- Carries two full rope reels, one each side of a trailer's mast, level and square to travel.
- Datum: the mast's centreline. The mast is 50.8 mm square tube with a 4.8 mm wall.
- Each reel has a 26 mm bore, is 274 mm long and seats against a collar whose outer face is 380 mm out. It needs about 3 mm of end play.
- A 6 mm linch pin keeps each reel on.
- A 33.7 × 4 mm sleeve runs from the mast to each collar and is welded to both.
- Load: 295 N a reel, jolted in tow over pasture.
- The trailer must pass a 1.5 m gate.
- Mud and rain; 150 a year.

Two equal reels on opposite sides suggest one bar right through the mast, so their weights balance across it and neither hangs on a weld at the wall alone.

The bore sets the outside at 25 mm, 1 mm loose. Beyond the collar the bar stands alone: 295 N × 137 mm = 40 N m on a 25 × 3 mm tube, or 40 MPa for each g. S355 leaves room for hard jolts. Solid bar would add weight for strength that isn't needed.

The tube is sawn to 1,340 mm, which stays well inside the gate. Two 6.5 mm cross holes lie 660 mm from the middle. A 6 mm pin there leaves 277 mm for a 274 mm reel. The holes are 10 mm from the ends, so little bar stands out past the pins. It is welded into the frame and powder coated with it.

CAD program (build123d, mm):

```python
"""Spare bar, along z from its near end. The mast's centreline is at z = 670, and x points forward."""

from math import cos, radians, sin
from build123d import *

Z = Vector(0, 0, 1)
SIDES = (-1, 1)  # near, far
SPARE_PIPE = (25, 3)
PLATE = 5
SPARE_L = 1340
COLLAR_Y = 375
LINCH_HOLE = 6.5
HUB_PLATE_T = 3
THRUST_WASHER = (50, 26, 2)  # outside, bore and thickness; bonded on one end of each reel, so it counts in the reel's length
REEL_FACE = -134
REEL_GAP = 150
FLANGE_T = 40
BOSS_H = 18
REEL_FAR = REEL_FACE + FLANGE_T + REEL_GAP
REEL_END_NEAR, REEL_END_FAR = REEL_FACE - BOSS_H, REEL_FAR + FLANGE_T + BOSS_H
SPARE_PIN_Y = COLLAR_Y + PLATE + REEL_END_FAR - REEL_END_NEAR + 2 * HUB_PLATE_T + THRUST_WASHER[2] + 6  # a spare reel has 3 of play between collar and linch pin


def at(point, up=Z, along=None):
    """A place: its origin, the way its z points and, where it matters, the way its x points."""
    return Plane(Vector(point), x_dir=along, z_dir=up).location


def through(z, d, width):
    """A hole along x through both walls."""
    return (width / 2, 0, z), (-1, 0, 0), d, width


SPARE_HOLES = [through(SPARE_L / 2 + side * SPARE_PIN_Y, LINCH_HOLE, SPARE_PIPE[0]) for side in SIDES]


def peg(d, start, end, mode=Mode.ADD):
    """A round boss, or with Mode.SUBTRACT a bore, from one point to another."""
    run = Vector(end) - Vector(start)
    with Locations(at(start, run)):
        Cylinder(d / 2, run.length, align=(Align.CENTER, Align.CENTER, Align.MIN), mode=mode)


def drill(holes):
    for mouth, direction, d, depth in holes:
        peg(d, mouth, Vector(mouth) + Vector(direction) * depth, Mode.SUBTRACT)


section = SPARE_PIPE
length = SPARE_L
holes = SPARE_HOLES
start = 0
mitres = (0, 0)

width, wall = section[:2]
with BuildPart() as piece:
    with BuildSketch(Plane.XY.offset(start - width)):
        if len(section) == 3:
            RectangleRounded(width, width, section[2])
            RectangleRounded(width - 2 * wall, width - 2 * wall, section[2] - wall, mode=Mode.SUBTRACT)
        else:
            Circle(width / 2)
            Circle(width / 2 - wall, mode=Mode.SUBTRACT)
    extrude(amount=length + 2 * width)
    for z, mitre, keep in zip((start, start + length), mitres, (Keep.TOP, Keep.BOTTOM)):
        split(bisect_by=Plane((0, 0, z), z_dir=(-sin(radians(mitre)), 0, cos(radians(mitre)))), keep=keep)
    drill(holes)

result = piece.part
```
